In a rail shuttle, a motor with reducer drives the wheel axle through a toothed belt 25 mm wide and under 6 mm thick. This plate holds the reducer. Datum: axle axis, y toward the motor, z up.

- Reducer axis at y = 88, z = 0. Pilot 70 mm; four M6 threads on a 90 mm circle at 67.5°, 157.5°, 247.5° and 337.5° from +y.
- The belt must be tensioned by moving the reducer 2 mm either way along y, under control and against up to 1.5 kN.
- The 20 mm axle passes through the plate's plane. On the reducer's side of the plate it is parted by a gap of 8 mm, bridged by a coupling that slides back. A new belt, which is a closed loop, enters through that gap and must go on without drawing the axle out.
- A bulkhead stands at y = -91, with M6 screws at z = -38 and -4.
- The floor lies at z = -53, with M6 screws at y = -57, 33 and 88.
- A belt guard rests at z = 51 on M4 screws at y = -31 and 78.
- 300 a year.

The reducer bolts to the face of this part, and bulkhead, floor and guard meet its edges, so a flat plate does the job. I laser-cut it from 12.7 mm 6061, which leaves over 3 mm beside each M6 thread in an edge. The bolt slots are milled and the edges tapped in a jig.

The pilot hole and the four screw holes are slots with 4 mm of travel along y, which gives the 2 mm either way. An M6 jack screw at 45° pushes on the reducer's pilot. The slots turn that push into movement away from the axle, so the belt is set before the screws are tightened.

Round the axle I cut a notch 34 mm wide, open at the top. It leaves 7 mm beside the shaft, and the belt passes through there. One side of the notch opens upward at 45°, so the jack screw enters a square face and a driver reaches it. Toward the bulkhead the plate steps down to 62 mm above the floor.

The part in build123d (millimetres):

```python
"""Motor plate. The axle's axis lies at y = 362, z = 86; x = 0 is halfway through the plate."""

import math
from build123d import *

Y = Vector(0, 1, 0)
Z = Vector(0, 0, 1)
AXLE_Y = 362
WHEEL_R = 86
MOTOR_Y = 450
TRAVEL_UNIT = dict(size=80, pilot=70, pilot_l=9, pcd=90, bolt=6, shaft=20, reach=50, gear=105, motor=170, motor_pilot=70, motor_pcd=90, motor_bolt=5, motor_shaft=19)
MOTOR_PLATE_TOP = 137
AXLE_NOTCH = 34
REDUCER_TURN, REDUCER_SLOT = 22.5, 4  # the reducer is turned so that its screws lie clear of the belt
JACK_ANGLE, JACK_R, JACK_L = 45, 58, 25  # the jack screw pushes the reducer's pilot along the slots
GUARD_Y = (321, 492)
GUARD_SCREW_Y = (331, 440)
BASE_Z = 33
SIDE_T = 12.7
SIDE_SCREW_Z = (48, 82, 132)
FLOOR_SCREW_Y = (305, 418)
ARM_Y = 230
ARM_T = 3.04
SLIDE_H = 11
MIDDLE_T = 7.94
BULKHEAD_T = 7.94
ARM_BACK = ARM_Y + ARM_T
MIDDLE_Y = ARM_BACK + SLIDE_H
MIDDLE_BACK = MIDDLE_Y + MIDDLE_T
BULKHEAD_Y = MIDDLE_BACK + SLIDE_H
BULKHEAD_BACK = BULKHEAD_Y + BULKHEAD_T
PITCH = {2: 0.4, 3: 0.5, 4: 0.7, 5: 0.8, 6: 1, 8: 1.25}
TAP_DRILL = {2: 1.6, 3: 2.5, 4: 3.3, 5: 4.2, 6: 5, 8: 6.8}
CLEAR = {2: 2.4, 3: 3.4, 4: 4.5, 5: 5.5, 6: 6.6, 8: 9}
DOWN = (Align.CENTER, Align.CENTER, Align.MAX)


def aim(x, y, z, way=Z, across=None):
    """A place whose z points along way: out of a hole, or from a screw's tip to its head."""
    return Plane((x, y, z), x_dir=across, z_dir=way).location


def circle_of(pcd, count=4, start=45):
    return [(pcd / 2 * math.cos(a), pcd / 2 * math.sin(a)) for a in (math.radians(start + 360 * k / count) for k in range(count))]


def outline(points, mode=Mode.ADD):
    """A polygon, wound so that its face looks up."""
    turn = sum(a[0] * b[1] - a[1] * b[0] for a, b in zip(points, [*points[1:], points[0]]))
    return Polygon(*(points if turn > 0 else points[::-1]), align=None, mode=mode)


def holes(places, d, depth):
    with Locations(*places):
        Cylinder(d / 2, depth, align=DOWN, mode=Mode.SUBTRACT)


def tapped(places, d, depth, through=False):
    holes(places, d, depth)
    if not through:
        holes(places, TAP_DRILL[d], depth + 2 * PITCH[d])


REDUCER_SCREWS = [(MOTOR_Y + u, WHEEL_R + v) for u, v in circle_of(TRAVEL_UNIT["pcd"], start=45 + REDUCER_TURN)]
MOTOR_PLATE_SCREW_Y = (*FLOOR_SCREW_Y[:1], AXLE_Y + 33, MOTOR_Y)
JACK_WAY = (-Y).rotate(Axis.X, -JACK_ANGLE)


def jack(x, r):
    """A place on the jack screw's line, r from the reducer's axis."""
    return aim(*(Vector(x, MOTOR_Y, WHEEL_R) + JACK_WAY * r), JACK_WAY)


top, end, near, far = MOTOR_PLATE_TOP, MOTOR_Y + 53, AXLE_Y - AXLE_NOTCH / 2, AXLE_Y + AXLE_NOTCH / 2
bevel_z = lambda y: WHEEL_R + (JACK_R - (y - MOTOR_Y) * JACK_WAY.Y) / JACK_WAY.Z
with BuildPart() as plate:
    with BuildSketch(Plane.YZ):
        outline([(BULKHEAD_BACK, BASE_Z), (end - 14, BASE_Z), (end, BASE_Z + 28), (end, top), (GUARD_Y[0] - 3, top), (BULKHEAD_BACK + 25, 95), (BULKHEAD_BACK, 95)])
        outline([(near, WHEEL_R), (far, WHEEL_R), (far, bevel_z(far)), (MOTOR_Y, bevel_z(MOTOR_Y)), (near, bevel_z(MOTOR_Y))], Mode.SUBTRACT)
        with Locations((AXLE_Y, WHEEL_R)):
            Circle(AXLE_NOTCH / 2, mode=Mode.SUBTRACT)
        with Locations((MOTOR_Y, WHEEL_R)):
            SlotCenterToCenter(REDUCER_SLOT, TRAVEL_UNIT["pilot"] + 0.3, mode=Mode.SUBTRACT)
        with Locations(*REDUCER_SCREWS):
            SlotCenterToCenter(REDUCER_SLOT, CLEAR[6], mode=Mode.SUBTRACT)
    extrude(amount=SIDE_T / 2, both=True)
    tapped([jack(0, JACK_R)], 6, JACK_L, through=True)
    tapped([aim(0, BULKHEAD_BACK, z, -Y) for z in SIDE_SCREW_Z[:2]], 6, 15)
    tapped([aim(0, y, BASE_Z, -Z) for y in MOTOR_PLATE_SCREW_Y], 6, 12.5)
    tapped([aim(0, y, top) for y in GUARD_SCREW_Y], 4, 8)

result = plate.part
```
